- Bottom of a lathe's electrical cabinet, where all field cables enter.
- Datum: middle of the cabinet's back, outside; x sideways, y toward the door.
- The cabinet's wrap, 2 mm steel, is 650 wide and 185 deep. At the front it has a 52 mm flange on each side, which leaves an opening of 546 mm.
- The door's foam strip, 10 mm wide, needs a flat frame all round that opening, in the plane y 185.
- Cables come up below their terminals at y 41. M40 glands: x -197, -139. M20 glands: x -66, 0, 49, 82, 115, 156, 197.
- An M6 earth stud is welded on at x -260, y 110.
- Oil mist and splashes; only cable weight to carry. 120 a year.

Two jobs meet here: a plate full of gland holes and the lower side of the door's frame. One piece of 2 mm DC01 does both. It is laser-cut, folded once, welded to the wrap and painted with it.

The plate is 650 x 185 mm, so it closes the wrap flush with its outside. At the front a lip folds up 20 mm between the two flanges. It is 545.6 mm long, which leaves 0.2 mm at each end for the weld, and its face lies in the flanges' plane. The foam strip gets its 10 mm with room over.

At each end of the lip a slit for the fold, 0.2 mm wide and 6 mm deep, is cut into the plate in one pass of the laser. The bend begins 4 mm from the front, so the slit passes it by 2 mm. A relief 2 mm wide would leave a hole of 2 x 4 mm behind each flange, since the flange covers only its front 2 mm, and would let oil mist in past the foam. The slit lies in line with the gap between lip and flange. The weld that closes this gap runs on along the whole slit, before the cabinet is painted.

The nine holes are cut 0.4 mm over the glands' threads: two of 40.4 and seven of 20.4 mm. The closest pair is 32.8 mm apart. An M20 lock nut measures 29 mm over its corners, so neighbouring nuts still turn.

The model, in build123d:

```python
"""Cabinet floor."""

from math import atan2, cos, degrees, dist, radians, sin
from build123d import *

ADD = Mode.ADD
CUT = Mode.SUBTRACT
CENTRE = [(0, 0)]
WAYS = {"X": (1, 0, 0), "Y": (0, 1, 0), "Z": (0, 0, 1)}


def plane_at(axis, at):
    return {"X": Plane.YZ.offset(at), "Y": Plane.XZ.offset(-at), "Z": Plane.XY.offset(at)}[axis]


def polar(radius, angle, centre=(0, 0)):
    return centre[0] + radius * cos(radians(angle)), centre[1] + radius * sin(radians(angle))


def heading(a, b):
    return degrees(atan2(b[1] - a[1], b[0] - a[0]))


def outline(points):
    if sum(a[0] * b[1] - a[1] * b[0] for a, b in zip(points, [*points[1:], points[0]])) < 0:
        points = points[::-1]
    with BuildSketch(mode=Mode.PRIVATE) as sketch:
        Polygon(*[p[:2] for p in points], align=None)
        for radius in sorted({p[2] for p in points if len(p) > 2 and p[2]}):
            fillet([v for v in sketch.vertices() if any(p[2:] == (radius,) and dist(p[:2], (v.X, v.Y)) < 1e-4 for p in points)], radius)
    return sketch.sketch


def pad(sketch, axis, a, b, mode=ADD):
    extrude(plane_at(axis, min(a, b)) * sketch, abs(b - a), dir=WAYS[axis], mode=mode)


def prism(axis, a, b, points, mode=ADD):
    pad(outline(points), axis, a, b, mode)


def block(x0, x1, y0, y1, z0, z1, mode=ADD, r=0, axis="Z"):
    """A block whose edges along the axis have the radius r."""
    (a, b), (u0, u1), (v0, v1) = {"X": ((x0, x1), (y0, y1), (z0, z1)), "Y": ((y0, y1), (x0, x1), (z0, z1)), "Z": ((z0, z1), (x0, x1), (y0, y1))}[axis]
    prism(axis, a, b, oblong(u0, u1, v0, v1, r), mode)


def oblong(u0, u1, v0, v1, r):
    return [(u0, v0, r), (u1, v0, r), (u1, v1, r), (u0, v1, r)]


def bosses(axis, a, b, d, places=CENTRE, mode=ADD):
    pad(discs(d, places), axis, a, b, mode)


def holes(axis, a, b, d, places=CENTRE):
    bosses(axis, a, b, d, places, CUT)


def discs(d, places=CENTRE):
    with BuildSketch(mode=Mode.PRIVATE) as sketch:
        with Locations(*places):
            Circle(d / 2)
    return sketch.sketch


def folded(axis, a, b, path, t, radius=None):
    """Sheet of thickness t, bent at a radius of t unless one is given; it lies to the left of the path."""
    ways, r = [heading(p, q) for p, q in zip(path, path[1:])], radius or t
    near, far = [path[0]], [polar(t, ways[0] + 90, path[0])]
    for p, before, after in zip(path[1:], ways, ways[1:]):
        turn = (after - before + 180) % 360 - 180
        near.append((*p, r + t if turn > 0 else r))
        far.append((*polar(t / cos(radians(turn / 2)), before + turn / 2 + 90, p), r if turn > 0 else r + t))
    prism(axis, a, b, [*near, path[-1], polar(t, ways[-1] + 90, path[-1]), *far[::-1]])


SHEET = 2
CABINET_SIZE = (650, 185, 700)
CABINET_FLANGE = 52
CABINET_LIP = 20
LIP_GAP = 0.2  # between lip and flange, and the width of the slits for the fold; the weld closes both
TERMINAL_PITCH = 8.2
TERMINAL_COUNT = 52
GLAND_Y = 41
FIELD = {  # the cables that leave the cabinet: first terminal, gland, size of the cores, their nets
    "supply": (0, 40, 10, "L1 L2 L3 PE"),
    "motor": (7, 40, 10, "PE U V W"),
    "station": (12, 20, 0.75, "S11 STOP1 S21 STOP2 NEUTRAL REV 24S FWD HOLD PUMP 0V CLUTCH"),
    "door": (24, 20, 0.75, "STOP1 S12 STOP2 S22"),
    "rod": (29, 20, 0.5, "FWD REV RUN HOLD NEUTRAL ARM"),
    "brake": (35, 20, 0.75, "DC+ DC-"),
    "clutch": (39, 20, 0.75, "DC+ DC-"),
    "transformer": (42, 20, 1.5, "PE 4L1 4L2 24T 28T 0V"),
    "pump": (48, 20, 1.5, "PE PU PV PW"),
}
GLAND_X = {name: TERMINAL_PITCH * (first + (len(nets.split()) - TERMINAL_COUNT) / 2) for name, (first, _, _, nets) in FIELD.items()}


def around(centre, places):
    return [(centre[0] + u, centre[1] + v) for u, v in places]


def box_end(size):
    block(-size[0] / 2, size[0] / 2, 0, size[1], 0, SHEET, r=2 * SHEET)


def cabinet_end(lip):
    """A lip is folded between the shell's flanges, and closes the frame for the door's seal."""
    half, depth = CABINET_SIZE[0] / 2 - CABINET_FLANGE - LIP_GAP, CABINET_SIZE[1]
    box_end(CABINET_SIZE)
    block(-half - LIP_GAP, half + LIP_GAP, depth - 3 * SHEET, depth, 0, SHEET, CUT)
    folded("X", -half, half, around((depth, 0), lip), SHEET)


with BuildPart() as p:
    cabinet_end([(-10, 0), (0, 0), (0, CABINET_LIP)])
    for name, (_, gland, _, _) in FIELD.items():
        holes("Z", 0, SHEET, gland + 0.4, [(GLAND_X[name], GLAND_Y)])

result = p.part
```
